The toy drives and steers through a swivelling unit under its nose; this part is that unit's housing. Datum: swivel axis, floor z = 0, in mm.

The ABS gearbox above has its underside at z 21.1 and a 7.2 hole up to z 25.9. A 2 mm drive shaft comes down the axis, with a pinion on it from z 12 to 16. It turns a face gear on a level 2 mm axle at z 9. That gear's hub ends at x 7.2 and must be stopped there. Wheels 18 across and 4 wide sit at x ±11. A cover meets the housing at z 4.6, with screw seats at (0, ±13), z 7. The fixed skirt around it is 38.8 across inside.

About 3 N rests on the unit. Blocked wheels leave about 15 N mm to swivel it; rolling must not. Aim for about 7 N mm of drag. 200,000 a year.

Drag is what this housing must get right, so friction picks the material: acetal slides evenly on ABS without grease. A raised ring of 27 mm mean diameter bears on the gearbox. At a friction of about 0.17, 3 N x 0.17 x 13.5 mm gives 7 N mm. That is about half of the 15 N mm that blocked wheels leave.

A 7.1 mm neck centres the housing in the gearbox's hole. The drive shaft runs inside it in a 2.1 mm bore 9.7 mm long, so it stays upright under the gear's side force.

The rest is a moulded cup, 37.2 mm across with walls of about 1.3 mm. Ribs on both sides of each wheel hold the axle in slots open downward, so the axle drops in before the cover closes. The inner rib also stops the face gear's hub. Two bosses take the cover's screws.

The model, in build123d:

```python
"""Turret."""

import math
from build123d import *

DRAFT = 1
CORE_DRAFT = 0.6
PILOT = 1.84
BOSS = 5
GEAR_RUN = 2.1
LEAD_IN = 0.3
FLOOR_TOP = 21.1
DRIVE_R = 9
SWIVEL_RING, TURRET_NECK = (25.6, 28.4), 7.1  # the ring drags with 7 N mm: five times what rolling asks, half of what a blocked wheel gives
TURRET_SCREW = 13
CUT = Mode.SUBTRACT
SKETCH_PLANES = {"x": Plane.YZ, "y": Plane.XZ, "z": Plane.XY}


def plane(axis, at):
    """The sketch plane across an axis: (y, z) on x, (x, z) on y, (x, y) on z."""
    return SKETCH_PLANES[axis].offset(-at if axis == "y" else at)


def contour(corners):
    """A closed wire through corners (u, v), or (u, v, radius) where rounded."""
    runs = []
    for before, here, after in zip(corners[-1:] + corners[:-1], corners, corners[1:] + corners[:1]):
        p = Vector(*here[:2])
        if len(here) < 3 or not here[2]:
            runs.append([p])
            continue
        a, b = (Vector(*before[:2]) - p).normalized(), (Vector(*after[:2]) - p).normalized()
        half = math.acos(a.dot(b)) / 2
        leg, crown = here[2] / math.tan(half), here[2] / math.sin(half) - here[2]
        runs.append([p + a * leg, p + (a + b).normalized() * crown, p + b * leg])
    edges = []
    for run, following in zip(runs, runs[1:] + runs[:1]):
        if len(run) == 3:
            edges.append(Edge.make_three_point_arc(*run))
        if (run[-1] - following[0]).length > 1e-6:
            edges.append(Edge.make_line(run[-1], following[0]))
    return Wire(edges)


def rect(u0, u1, v0, v1, r=0):
    return [(u0, v0, r), (u1, v0, r), (u1, v1, r), (u0, v1, r)]


def prism(axis, outline, start, end, taper=DRAFT):
    """An extrusion that has the outline at start and narrows by the taper toward end."""
    base = plane(axis, start)
    way = Vector(*(float(axis == name) for name in "xyz")) * math.copysign(1, end - start)
    solid = Solid.extrude(base * Face(outline if isinstance(outline, Wire) else contour(outline)), way * abs(end - start))
    if not taper:
        return solid
    return solid.draft([f for f in solid.faces() if abs(f.normal_at().dot(way)) < 0.5], Plane(base.origin, z_dir=way), taper)


def peg(axis, centre, d, start, end, taper=DRAFT):
    """A round extrusion, d across at start."""
    way = Vector(*(float(axis == name) for name in "xyz")) * math.copysign(1, end - start)
    base, length = Plane(plane(axis, start).from_local_coords(tuple(centre)), z_dir=way), abs(end - start)
    return Solid.make_cone(d / 2, d / 2 - length * math.tan(math.radians(taper)), length, base) if taper else Solid.make_cylinder(d / 2, length, base)


def turned(axis, centre, profile):
    """A revolve of (radius, place along the axis[, rounding]) about an axis through centre."""
    way = Vector(*(float(axis == name) for name in "xyz"))
    base = plane(axis, 0)
    origin = base.from_local_coords(centre)
    return Solid.revolve(Plane(origin, base.x_dir, base.x_dir.cross(way)) * Face(contour(profile)), 360, Axis(origin, way))


def both(*solids):
    """Features on the left side, with their mirror images on the right."""
    return [*solids, *(s.mirror(Plane.YZ) for s in solids)]


def pad(axis, outline, start, end, taper=DRAFT, mode=Mode.ADD, mirrored=False):
    solid = prism(axis, outline, start, end, taper)
    add(both(solid) if mirrored else solid, mode=mode)


def pocket(axis, outline, start, end, taper=DRAFT, mirrored=False):
    pad(axis, outline, start, end, taper, CUT, mirrored)


def boss(axis, centres, d, start, end, taper=DRAFT, mode=Mode.ADD):
    add([peg(axis, centre, d, start, end, taper) for centre in centres], mode=mode)


def bore(axis, centres, d, start, end, taper=0):
    boss(axis, centres, d, start, end, taper, CUT)


def seat_bore(axis, centres, d, mouth, end):
    """Straight pin holes with a lead-in."""
    way, r = math.copysign(1, end - mouth), d / 2
    add([turned(axis, centre, [(0, mouth), (r + LEAD_IN, mouth), (r, mouth + way * LEAD_IN), (r, end), (0, end)]) for centre in centres], mode=CUT)


def screw_boss(axis, centres, root, tip, depth, d=BOSS):
    """Bosses with pilot holes for tapping screws."""
    boss(axis, centres, d + 2 * abs(tip - root) * math.tan(math.radians(CORE_DRAFT)), root, tip, CORE_DRAFT)
    bore(axis, centres, PILOT, tip, tip + math.copysign(depth, root - tip), CORE_DRAFT)


with BuildPart() as carrier:
    boss("z", [(0, 0)], 37.2, 4.6, 20.4)
    bore("z", [(0, 0)], 34.6, 4.6, 19.1, 1)
    boss("z", [(0, 0)], SWIVEL_RING[1], 20.3, FLOOR_TOP, 0)
    bore("z", [(0, 0)], SWIVEL_RING[0], 20.5, FLOOR_TOP)
    boss("z", [(0, 0)], TURRET_NECK, 20.4, 25.9, CORE_DRAFT)
    boss("z", [(0, 0)], 5, 19.2, 16.2)
    seat_bore("z", [(0, 0)], GEAR_RUN, 16.2, 26)
    for x0, x1 in ((7.2, 8.7), (13.3, 15.6)):
        pad("z", rect(x0, x1, -3.6, 3.6), 19.2, DRIVE_R - 1.1, CORE_DRAFT, mirrored=True)
    pocket("x", [(-1.1, DRIVE_R + 1.05, 1.05), (1.1, DRIVE_R + 1.05, 1.05), (1.15, 7), (-1.15, 7)], -16.2, 16.2, 0)
    screw_boss("z", [(0, TURRET_SCREW), (0, -TURRET_SCREW)], 19.2, 7, 9)

result = carrier.part
```
